Service staff reach a test desk's electrics through two doors at the rear. Design the one that hangs on the left post as seen from behind. Sizes in mm from that post's inner face and the opening's lower edge.

- The opening is 613.5 high. The cabinet's middle, where the second door begins, is at 557.3.
- Hinges are centred 37 and 576.5 up. Each has two M5 screws, 25 apart vertically, at 23 across.
- A quarter-turn lock with a 22 mm threaded body sits at 512.3 across, 565.5 up. It draws the door against a fixed plate whose face lies 20 inside the door's outer face.
- An earth lead arrives at the lower edge, 87 across, with an M5 ring terminal.
- It must swing 180° and open only with a key.
- Need: 40 a year.

The lock pulls one corner against a plate 20 mm in, so the door wants a 20 mm rim anyway. I make a pan from 1.2 mm steel, with all four edges folded in and brought together at the corners. It measures 552.3 × 607.5 mm, leaving 3 mm at post, top and bottom and 2 mm at the cabinet's middle.

The pan weighs about 0.38 m² × 9.4 kg/m² = 3.6 kg. Its 35 N, acting 276 mm out, puts 35 × 276 / 540 = 18 N sideways on each hinge. That is little, but thin sheet tears at screws, so the four 5.5 mm hinge holes are backed inside by welded steel angles with nuts.

The lock gets a 22.3 mm hole. The earth stud goes through a 5 mm hole in the lower rim, 11.5 mm in, near the hinge, so its lead bends little as the door swings. An open pan can still twist at its lower free corner; with one lock I accept that.

CAD program (OpenSCAD, mm):

```openscad
// Right base door.

$fn = 96;

THIN = 1.2;
SKIN = 1.5;
TUBE = 40;
CLEAR_5 = 5.5;  // ISO 273, medium
WIDTH = 1200;
DESK_Z = 885;
SKIRT_Z = 100;
FRAME_X = WIDTH / 2 - SKIN - THIN;
FRAME_Z = DESK_Z - SKIN;
POST_X = FRAME_X - TUBE / 2;
FLOOR_Z = SKIRT_Z + TUBE;  // the posts' ends
UNDER_Z = FRAME_Z - TUBE;
SKIN_STUD = 11.5;
BUTTON_HOLE = 22.3;
DOOR_GAP = 3;
DOOR_MEET = 2;
DOOR_D = 20;
HINGE_REACH = 21.5;
HINGE_SCREWS = 25;
HINGE_INSET = 34;
LOCK_X = 45;
LOCK_DROP = 45;
DOOR_STUD_X = 470;
INLET_H = 90;
BASE_DOOR = [POST_X, FLOOR_Z + INLET_H + DOOR_GAP, UNDER_Z - DOOR_GAP];  // hinge post, lower edge, upper edge
SIDES = [-1, 1];
eps = 0.1;


// The bend and its leg, with a tab that reaches t into the web.
module flange_section(t, height) {
    polygon(concat(
        [[-3 * t, t], [-3 * t, 0]],
        [for (a = [-90 : 3.75 : 0]) [-2 * t + 2 * t * cos(a), 2 * t + 2 * t * sin(a)]],
        [[0, height], [-t, height]],
        [for (a = [0 : -3.75 : -90]) [-2 * t + t * cos(a), 2 * t + t * sin(a)]]
    ));
}


module leg_section(t, height) {
    translate([-t, 2 * t])
        square([t, height - 2 * t]);
}


// A square bend and its leg. at: the middle of the outer corner, 2 t beyond the web's edge.
// turn: the outward direction, from +x. The leg runs on to meet its neighbours.
module flange(at, turn, length, height, t) {
    translate(at)
        rotate([0, 0, turn])
            rotate([-90, 0, 0]) {
                linear_extrude(length, center = true)
                    flange_section(t, height);
                linear_extrude(length + 2 * (t - 0.2), center = true)
                    leg_section(t, height);
            }
}


function hinge_heights(door) = [door[1] + HINGE_INSET, door[2] - HINGE_INSET];

function hinge_screw_heights(door) =
    [for (z = hinge_heights(door), side = SIDES) z + side * HINGE_SCREWS / 2];


module web_hole(x, y, d) {
    translate([x, y, -THIN - eps])
        cylinder(d = d, h = THIN + 2 * eps);
}


// Seen from the rear; the origin is on the machine's middle, at the door's lower edge.
module left_door(door) {
    post_x = door[0];
    low = door[1];
    high = door[2];
    width = post_x - TUBE / 2 - DOOR_GAP - DOOR_MEET;
    height = high - low;
    middle = [DOOR_MEET + width / 2, height / 2, 0];

    difference() {
        union() {
            translate([DOOR_MEET + 2 * THIN, 2 * THIN, -THIN])
                cube([width - 4 * THIN, height - 4 * THIN, THIN]);
            for (side = SIDES) {
                flange(middle + [side * width / 2, 0, 0], side > 0 ? 0 : 180,
                       height - 4 * THIN, DOOR_D, THIN);
                flange(middle + [0, side * height / 2, 0], side * 90,
                       width - 4 * THIN, DOOR_D, THIN);
            }
        }
        for (z = hinge_screw_heights(door))
            web_hole(post_x - 2 * HINGE_REACH, z - low, CLEAR_5);
        web_hole(LOCK_X, height - LOCK_DROP, BUTTON_HOLE);
        translate([DOOR_STUD_X, -eps, -SKIN_STUD])
            rotate([-90, 0, 0])
                cylinder(d = 5, h = THIN + 2 * eps);
    }
}


mirror([1, 0, 0])
    left_door(BASE_DOOR);
```
